This gear and shaft deliver a servo's 1.05 N m stall torque to an arm that pulls sideways with 95 N at height 18.45 mm, heights counting from the lower face of a 6 × 10 × 2.5 mm ball bearing whose bore sits on a fixed post. A second such bearing starts at 10.55 in the case, a ten-tooth steel pinion (module 0.5, 20°, shift +0.4) drives at 10.75 mm centres and 3.3:1 between 2.0 and 7.6, and a 14.48 mm wheel on the pinion's axis turns between 7.6 and 10.2, with another wheel at −0.5. The arm needs a 25-tooth spline, 5.9 mm across, ending at 18.05, and an M3 screw; a 3 mm long egg-shaped sensor key (3.84 mm round end on the axis, 3.04 mm nose 1.4 mm off it, away from the stop pin) presses in from 2.7, and a 2.01 mm stop pin stands 5.6 mm off the axis up to 10.0. The shop must keep it light, has no hob for the spline, and makes 50,000 a year.

Wheel, skirt and shaft are cut from one piece of 7075-T6, so teeth, bearing seats and spline share one centre. The 33 teeth are 5 mm wide. 1.05 N m / 8.25 mm = 127 N gives about 885 MPa of contact stress, close to first yield, so the part is hard anodised and wear is accepted.

The lower bearing turns in a 13 mm skirt with 1.5 mm of wall, which ends 0.5 mm above the wheel below. The 6.6 mm neck clears the upper wheel by 0.2 mm and forms the upper bearing's shoulder, with 0.15 mm of end play.

With no hob for the spline, 25 V-grooves of 90° are milled one by one and run out into a 5.2 mm groove. With the M3 thread inside, that is the weakest section: 1,050 N mm / 24.5 mm³ = 43 MPa in shear. The arm's pull, 4.8 mm above the groove's lower edge, adds 95 N × 4.8 mm / 12.3 mm³ = 37 MPa in bending. Together they equal 83 MPa in tension, against a yield of about 500 MPa. The stop pin's hole is blind, 3.3 mm deep, so it stays clear of the bearing's seat.

The part in FreeCAD (millimetres):

```python
"""Output gear."""

import math

import FreeCAD as App
import Part
from FreeCAD import Vector

CASE_H = 36.5
COVER_H = 6.7
MIDDLE_H = 12.5
Z_DECK = COVER_H + MIDDLE_H
LEAD_IN = 0.3
MODULE = (0.3, 0.3, 0.4, 0.5)  # by stage
WHEEL_TEETH = (48, 48, 35, 33)
WHEEL_FACE = (1, 1.4, 2.6, 5)  # at stall the last two meshes bear 850 and 885 MPa at the pitch point; 7075-T6 first yields at about 900
PINION_L = (3, 3.3, 5.8, 8.3)
PRESSURE_ANGLE, SHIFT = 20, 0.4  # pinions are shifted out, wheels in
WHEEL_BACKLASH = 0.04
EDGE = 0.15
BUSH_L = 1.6
WASHER_T = 0.2
FLOAT = 0.05
BEARING_BORE = 6
BEARING_D = 10
BEARING_W = 2.5
METAL_GRIP = 0.006
SKIRT_D = 13
SKIRT_H = 2
NECK_D = 6.6
NECK_TOP = 10.4
RACE_RELIEF, RELIEF_D = 0.2, 8.6  # the lower bearing's seat touches its outer ring only
SPLINE_TEETH, SPLINE_D, SPLINE_ROOT_D, SPLINE_L, SPLINE_OUT, SPLINE_ANGLE = 25, 5.9, 5.3, 3.6, 4, 90  # 25T servo spline
RUNOUT_D, RUNOUT_W = 5.2, 0.8  # the spline's cutters run out into a groove
HORN_THREAD, THREAD_PITCH, THREAD_DEPTH, TAP_DRILL_DEPTH = 3, 0.5, 6, 8  # M3
KEY_D = 3.8
KEY_NOSE_D = 3
KEY_NOSE_X = 1.4
KEY_H = 3
STOP_PIN_D = 2
STOP_R = 5.6
STOP_HOLE_DEPTH, STOP_DRILL_D, STOP_DRILL_DEPTH = 3.3, 1.85, 3.9  # blind, in solid metal above the bearing's seat
Z_LOWER_BUSH = Z_DECK
Z_PINION_1 = Z_LOWER_BUSH + BUSH_L + FLOAT
Z_CENTRE_WASHER = Z_PINION_1 + PINION_L[1] + FLOAT
Z_PINION_3 = Z_CENTRE_WASHER + WASHER_T + FLOAT
Z_OUTPUT = Z_PINION_3 - SKIRT_H
Z_KEY = Z_OUTPUT + BEARING_W + RACE_RELIEF
WHEEL_TOP, OUTPUT_L = SKIRT_H + WHEEL_FACE[3], CASE_H + SPLINE_OUT - Z_OUTPUT  # on the output gear, from its skirt's end


def level(z):
    return Vector(0, 0, z)


def polar(r, degrees):
    return r * math.cos(math.radians(degrees)), r * math.sin(math.radians(degrees))


def arc(*points):
    """An arc in XY through three points (x, y)."""
    return Part.Arc(*[Vector(x, y, 0) for x, y in points]).toShape()


def revolved(*points):
    """A half section (r, z), revolved about z."""
    outline = [Vector(r, 0, z) for r, z in points]
    face = Part.Face(Part.makePolygon(outline + outline[:1]))
    return face.revolve(Vector(0, 0, 0), Vector(0, 0, 1), 360)


def egg_tangents(r, nose_r, nose_x):
    """Where a straight flank touches a circle about the origin and a smaller one at nose_x."""
    lean = math.degrees(math.acos((r - nose_r) / nose_x))
    x, y = polar(nose_r, lean)
    return polar(r, lean), (nose_x + x, y)


def egg(d, nose_d, nose_x):
    """Two circles and the flanks between them."""
    (x0, y0), (x1, y1) = egg_tangents(d / 2, nose_d / 2, nose_x)
    return Part.Face(Part.Wire([
        arc((x0, y0), (-d / 2, 0), (x0, -y0)),
        Part.LineSegment(Vector(x0, -y0, 0), Vector(x1, -y1, 0)).toShape(),
        arc((x1, -y1), (nose_x + nose_d / 2, 0), (x1, y1)),
        Part.LineSegment(Vector(x1, y1, 0), Vector(x0, y0, 0)).toShape(),
    ]))


def tip_d(module, teeth, shift):
    return module * (teeth + 2 + 2 * shift)


def involute_teeth(module, teeth, shift, backlash, outside_d):
    """A spur gear's outline with a tooth on +x and round roots."""
    alpha = math.radians(PRESSURE_ANGLE)
    pitch_r, pitch = module * teeth / 2, 360 / teeth
    base_r, root_r, tip_r = pitch_r * math.cos(alpha), pitch_r - module * (1.25 - shift), outside_d / 2
    form_r = math.hypot(base_r, pitch_r * math.sin(alpha) - module * (1 - shift) / math.sin(alpha))
    thickness = module * (math.pi / 2 + 2 * shift * math.tan(alpha)) - backlash

    def flank(r, tooth, side):
        roll = math.acos(base_r / r)
        half = thickness / (2 * pitch_r) + math.tan(alpha) - alpha - math.tan(roll) + roll
        return polar(r, tooth * pitch + side * math.degrees(half))

    radii = (form_r, (form_r + tip_r) / 2, tip_r)
    edges = []
    for k in range(teeth):
        edges += [
            arc(*[flank(r, k, -1) for r in radii]),
            arc(flank(tip_r, k, -1), polar(tip_r, k * pitch), flank(tip_r, k, 1)),
            arc(*[flank(r, k, 1) for r in radii[::-1]]),
            arc(flank(form_r, k, 1), polar(root_r, (k + 0.5) * pitch), flank(form_r, k + 1, -1)),
        ]
    return Part.Face(Part.Wire(edges))


def wheel_d(stage):
    return tip_d(MODULE[stage], WHEEL_TEETH[stage], -SHIFT)


def wheel_teeth(stage):
    return involute_teeth(MODULE[stage], WHEEL_TEETH[stage], -SHIFT, WHEEL_BACKLASH, wheel_d(stage))


def spline_grooves():
    """The V grooves of the output spline, the first on +x."""
    reach = 0.37
    half = reach * math.tan(math.radians(SPLINE_ANGLE / 2))
    root_r = SPLINE_ROOT_D / 2
    root = Vector(root_r, 0, 0)
    groove = Part.Face(Part.makePolygon([root, Vector(root_r + reach, -half, 0), Vector(root_r + reach, half, 0), root]))
    return Part.makeCompound([groove.rotated(Vector(0, 0, 0), Vector(0, 0, 1), k * 360 / SPLINE_TEETH) for k in range(SPLINE_TEETH)])


def output_shaft_profile():
    """The output shaft (r, z), from the wheel's face to the spline's end."""
    neck_r, seat_r, spline_r, seat_end = NECK_D / 2, BEARING_BORE / 2, SPLINE_D / 2, OUTPUT_L - SPLINE_L - RUNOUT_W
    return [(neck_r, WHEEL_TOP), (neck_r, NECK_TOP), (seat_r, NECK_TOP), (seat_r, seat_end - LEAD_IN), (spline_r, seat_end),
            (spline_r, OUTPUT_L - LEAD_IN), (spline_r - LEAD_IN, OUTPUT_L)]


def output_skirt_profile():
    """The skirt (r, z), from its end to the wheel."""
    return [(SKIRT_D / 2 - EDGE, 0), (SKIRT_D / 2, EDGE), (SKIRT_D / 2, SKIRT_H)]


def output_pocket_profile():
    """The lower bearing's seat in the skirt (r, z), from its mouth."""
    seat_r = (BEARING_D - METAL_GRIP) / 2
    return [(seat_r + EDGE, 0), (seat_r, EDGE), (seat_r, BEARING_W), (RELIEF_D / 2, BEARING_W), (RELIEF_D / 2, BEARING_W + RACE_RELIEF)]


def blind_hole(top, d, depth, drill_d, drill_depth):
    """A countersunk hole down from level top, opened to d from a deeper drilled one."""
    r, drill_r, floor = d / 2, drill_d / 2, top - drill_depth
    return revolved((0, top), (0, floor - drill_r * math.tan(math.radians(20))), (drill_r, floor), (drill_r, top - depth), (r, top - depth), (r, top - EDGE), (r + EDGE, top))


wheel = wheel_teeth(3).translated(level(SKIRT_H)).extrude(level(WHEEL_FACE[3]))
skirt = revolved((0, 0), *output_skirt_profile(), (0, SKIRT_H))
shaft = revolved((0, WHEEL_TOP), *output_shaft_profile(), (0, OUTPUT_L))
gear = wheel.fuse(skirt).fuse(shaft).removeSplitter()

gear = gear.cut(spline_grooves().translated(level(OUTPUT_L)).extrude(level(-SPLINE_L)))
runout_z = level(OUTPUT_L - SPLINE_L - RUNOUT_W)
runout = Part.makeCylinder(NECK_D / 2, RUNOUT_W, runout_z).cut(Part.makeCylinder(RUNOUT_D / 2, RUNOUT_W, runout_z))
gear = gear.cut(runout)
# Thread for the horn screw
gear = gear.cut(blind_hole(OUTPUT_L, HORN_THREAD, THREAD_DEPTH, HORN_THREAD - THREAD_PITCH, TAP_DRILL_DEPTH))
# Bearing seat, key pocket and the stop pin's hole
gear = gear.cut(revolved((0, 0), *output_pocket_profile(), (0, Z_KEY - Z_OUTPUT)))
gear = gear.cut(egg(KEY_D, KEY_NOSE_D, KEY_NOSE_X).translated(level(Z_KEY - Z_OUTPUT)).extrude(level(KEY_H)))
stop_hole = blind_hole(WHEEL_TOP, STOP_PIN_D, STOP_HOLE_DEPTH, STOP_DRILL_D, STOP_DRILL_DEPTH)
gear = gear.cut(stop_hole.translated(Vector(-STOP_R, 0, 0)))

result = gear
Part.show(result)
```
